Design the bracket that holds a 95 g zoom lens unit inside a camera's tilting head. The origin is on the tilt axis, x along it, y forward, z up.

The lens unit's top face is at z = 14, 40 mm wide, from y = −13.5 to 36. It has M2 threads, 4.5 mm deep, at x = ±15, y = −6 and 28. Its sides are at x = ±20, and behind y = −13.5 its boards rise to z = 19.

The bracket slides into a plastic tube of 33 mm inside radius, between round seats of 27.6 mm diameter at x = ±30. Pivots enter from both sides: 9.8 mm pilots that end at x = ±27.5, and three M2.5 screws each on a 9 mm radius, one of them straight ahead of the axis. The pivots press inwards with up to 64 N.

The picture lead comes in through the pivot at −x and plugs in at the rear of the lens unit; its plug must not feel the lead being pulled. Stray light is unwelcome. One per camera, 20,000 a year.

The pivots need threads and stiffness across the tube, and the lens unit needs a flat seat, so a folded U of 2.5 mm steel does both. It is stamped, bent, then drilled and tapped in a jig, and blackened against stray light.

The U opens downwards. Its web lies on the lens unit at z = 14, and the cheeks meet the seats at x = ±30. The bends' 4.5 mm outer radius keeps the corners at 32.7 mm, inside the 33 mm tube. The cheeks are 25.6 mm wide, which ends the web 0.7 mm in front of the raised boards. A tongue, 40 mm wide, carries the web forward to y = 34 for the front pair of screws.

Each cheek has a 10 mm hole for the pilot and three M2.5 threads. The pivots' 64 N bends it by 64 × 15.25 / 26.7 = 37 MPa.

Between cheek and lens unit 7.5 mm remain for the lead. A tab on the −x cheek runs back to y = −24.5, with two holes for a cable tie.

The model, in OpenSCAD:

```openscad
// Cradle.

$fn = 96;

SHEET = 2.5;
SHEET_BEND = 2;
COLLAR_D = 24;
BOLT_R = 9;
M2_CLEAR = 2.3;
JOURNAL_D = 10;
CRADLE_X = 30;
CHEEK = 12.8;
BLOCK_HALF = 20;
BLOCK_TOP = 14;
BLOCK_Y = [-27, -13.5, 36, 45];
BLOCK_SCREWS = [for (x = [-15, 15], y = [-6, 28]) [x, y]];
TIE_Y = -19.5;
TIE_PITCH = 8;
TIE_HOLE = 3.2;

CORNER_R = 3;
eps = 0.01;

// Extrudes a profile drawn in (y, z) along +x.
module along_x(length, center = false) {
    rotate([90, 0, 90])
        linear_extrude(length, center = center)
            children();
}

module rounded_rect(size, r) {
    offset(r = r)
        offset(delta = -r)
            square(size);
}

// Rectangle that stands on y = 0, with its two lower corners rounded.
module round_bottom(half, height, r) {
    hull() {
        for (side = [-1, 1])
            translate([side * (half - r), r])
                circle(r);
        translate([-half, r])
            square([2 * half, height - r]);
    }
}

// Sheet bent to a U that opens upward, with its web's underside on z = 0.
module channel(half, height, length) {
    rotate([90, 0, 0])
        linear_extrude(length, center = true)
            difference() {
                round_bottom(half, height, SHEET_BEND + SHEET);
                translate([0, SHEET])
                    round_bottom(half - SHEET, height, SHEET_BEND);
            }
}

module body() {
    height = BLOCK_TOP + SHEET + COLLAR_D / 2;
    intersection() {
        translate([0, 0, BLOCK_TOP + SHEET])
            rotate([180, 0, 0])
                channel(CRADLE_X, height, 2 * CHEEK);
        // rounds the free corners of both cheeks
        translate([0, 0, -COLLAR_D / 2])
            along_x(2 * CRADLE_X + 2, center = true)
                round_bottom(CHEEK, height + 1, CORNER_R);
    }
}

module plate() {
    translate([-BLOCK_HALF, 0, BLOCK_TOP])
        linear_extrude(SHEET)
            rounded_rect([2 * BLOCK_HALF, BLOCK_Y[2] - 2], CORNER_R);
}

// tab for the cable tie
module tab() {
    translate([-CRADLE_X, TIE_Y - 5, -(TIE_PITCH + 9) / 2])
        along_x(SHEET)
            rounded_rect([5 - TIE_Y, TIE_PITCH + 9], CORNER_R);
}

module tie_holes() {
    for (side = [-1, 1])
        translate([-CRADLE_X - eps, TIE_Y, side * TIE_PITCH / 2])
            along_x(SHEET + 2 * eps)
                circle(d = TIE_HOLE);
}

module journal() {
    along_x(2 * (CRADLE_X + eps), center = true)
        circle(d = JOURNAL_D);
}

module bolts() {
    along_x(2 * (CRADLE_X + eps), center = true)
        for (a = [0, 120, 240])
            rotate(a)
                translate([BOLT_R, 0])
                    circle(1.25);
}

module screws() {
    for (p = BLOCK_SCREWS)
        translate(p)
            cylinder(d = M2_CLEAR, h = BLOCK_TOP + SHEET + eps);
}

difference() {
    union() {
        body();
        plate();
        tab();
    }
    tie_holes();
    journal();
    bolts();
    screws();
}
```
